We need a soft lining between a patient's hand and a hard printed shell. The hand stands on its edge in the shell, little finger down, back against the wall.

Take the shell's inner floor as datum. The wall leans outward by 13° up to a height of 34 mm, then stands upright to a roof at 94 mm. The inside corners have radii of 16 mm at the floor, 40 mm at the knee and 15 mm at the roof. From the shell's rear edge forward, the wall is 45 mm deep at the bottom and 58 mm deep from 40 mm height upward. On the roof, keep everything more than 32 mm forward of the rear edge clear, because a palm strap crosses there.

Hands up to 85 mm broad must fit between floor and roof. The lining gets sweaty, so it is taken out by hand and washed. Hook tape stuck to the shell holds it. 100 a year.

The height settles the thickness: 94 mm less an 85 mm hand leaves 4.5 mm a side, so I use 4 mm foam, which leaves 86 mm. It comes faced with fabric, which is kind to skin and can be washed. The back must be faced too, with loops for the hook tape. The tape goes on the wall only, as the height has just 1 mm to spare.

A moulded pad would need a tool for each shape. This is one flat blank about 131 mm long, cut with a simple steel-rule die and bent into the shell: under the edge of the hand, up the wall and round onto the roof. Its bends follow the shell's radii less 4 mm, so it lies flat without creases.

The width changes on the way. It is 37 mm on the floor and 53 mm up the wall, where it stands 1 mm proud of the shell's front edge, so that the knuckles meet foam and not a hard rim. It widens between 21 and 35 mm height. If it waited for the upright stretch of the wall, at 39 mm, where the shell is already almost at its full depth, it would pass the front edge only at 52 mm and leave up to 13 mm of hard wall and its rim bare at the lower knuckles. The early start lets the foam overhang the rim by up to 4 mm where the shell is still getting deeper. Below that, only the outermost 2 mm of the wall stay bare, and they lie 4 mm deeper than the foam's face. Partway round the roof corner the front is notched away, and only 25 mm carries on, behind the palm strap.

The part in build123d (millimetres):

```python
"""Shell liner.

z = 0 is the shell's inner floor. x runs from the foam's free end on the floor toward the wall.
The shell's rear edge is at y = 8, and its front lies toward -y.
The constants' heights count from the table, with the shell's inner floor at 82.
"""

import math
from build123d import *

PEDESTAL_TIP = 2
SHELL_X = 33
SHELL_BOTTOM = 76
SHELL_T = 6
SHELL_CHIN = -37
ROOM_X, ROOM_FLOOR = SHELL_X - SHELL_T, SHELL_BOTTOM + SHELL_T
ROOM_ROOF = 176
ROOM_KNEE, ROOM_LEAN, ROOM_RADII = 116, 13, (16, 40, 15)  # below the knee the wall leans in toward the hand
LINER_T, LINER_FRONT, LINER_NOTCH, LINER_REAR, LINER_END, LINER_CURL = 4, -51, -23, 2, -9, 50
LINER_FLARE = 103  # it widens from here up, early enough to cover the shell's rim at the lower knuckles


def sin(angle):
    return math.sin(math.radians(angle))


def cos(angle):
    return math.cos(math.radians(angle))


def polar(r, angle):
    return Vector(r * cos(angle), r * sin(angle))


def rounded(corners):
    """A polygon from (x, y) or (x, y, radius) corners."""
    with BuildSketch(mode=Mode.PRIVATE) as outline:
        Polygon(*[c[:2] for c in corners], align=None)
        for x, y, radius in (c for c in corners if len(c) == 3):
            fillet(outline.vertices().sort_by_distance((x, y, 0))[0], radius)
    face = outline.face()
    return face if face.normal_at().Z > 0 else -face


def band_sides(steps, thickness):
    """The two faces of a strip that starts along +x, seen edge-on. A step is a length, or (angle, inside radius) for a bend."""
    here, angle, sides = Vector(0, thickness / 2), 0, ([], [])
    for step in steps:
        if isinstance(step, tuple):
            turn, radius = step[0], math.copysign(step[1] + thickness / 2, step[0])
            centre = here + polar(radius, angle + 90)
            for side, off in zip(sides, (thickness / 2, -thickness / 2)):
                side.append(Edge.make_three_point_arc(*(centre + polar(radius - off, angle - 90 + turn * f) for f in (0, 0.5, 1))))
            angle += turn
            here = centre + polar(radius, angle - 90)
        else:
            for side, off in zip(sides, (thickness / 2, -thickness / 2)):
                side.append(Edge.make_line(here + polar(off, angle + 90), here + polar(off, angle + 90) + polar(step, angle)))
            here += polar(step, angle)
    return sides


def band(steps, thickness):
    sides = band_sides(steps, thickness)
    ends = [Edge.make_line(sides[0][k] @ end, sides[1][k] @ end) for k, end in ((0, 0), (-1, 1))]
    return Face(Wire(sides[0] + sides[1] + ends))


def strip(steps, thickness, width):
    with BuildPart() as part:
        extrude(Plane.XZ * band(steps, thickness), width / 2, both=True)
    return part.part


def leaning(z):
    """The inside of the shell's wall below its knee."""
    return ROOM_X - (ROOM_KNEE - z) * sin(ROOM_LEAN) / cos(ROOM_LEAN)


LINER_TURNS = (90 - ROOM_LEAN, ROOM_LEAN, 90)
SETBACKS = [r * sin(turn / 2) / cos(turn / 2) for r, turn in zip(ROOM_RADII, LINER_TURNS)]
LINER_BENDS = [(turn, r - LINER_T) for r, turn in zip(ROOM_RADII, LINER_TURNS)]
LINER_RISE = (ROOM_KNEE + SETBACKS[1] - ROOM_FLOOR, ROOM_ROOF - SETBACKS[2] - ROOM_FLOOR)  # its upright stretch
LINER = [leaning(ROOM_FLOOR) - SETBACKS[0] - LINER_END, LINER_BENDS[0], (ROOM_KNEE - ROOM_FLOOR) / cos(ROOM_LEAN) - SETBACKS[0] - SETBACKS[1], LINER_BENDS[1],
         LINER_RISE[1] - LINER_RISE[0], LINER_BENDS[2], ROOM_X - SETBACKS[2] - PEDESTAL_TIP]


def liner_side(low, rise, curl, high):
    """The liner's edges seen from the side, as (y, height) or (y, height, radius) corners."""
    return [(SHELL_CHIN + 2, low), (SHELL_CHIN + 2, rise), (LINER_FRONT, rise + 14, 8), (LINER_FRONT, curl), (LINER_NOTCH, curl), (LINER_NOTCH, high), (LINER_REAR, high), (LINER_REAR, low)]


band_of_foam, side = strip(LINER, LINER_T, -2 * LINER_FRONT + 2), rounded(liner_side(-1, LINER_FLARE - ROOM_FLOOR, 100, 101))
with BuildPart() as part:
    add(band_of_foam)
    extrude(Plane.YZ * side, 50, both=True, mode=Mode.INTERSECT)
    with BuildSketch(Plane.XZ.offset(-LINER_NOTCH)):  # the notch for the palm strap
        with Locations((ROOM_X - SETBACKS[2] - LINER_END, LINER_RISE[1])):
            Polygon((0, 0), polar(30, LINER_CURL), (-30, 30), (-30, 0), align=None)
    extrude(amount=40, mode=Mode.SUBTRACT)

result = part.part
```
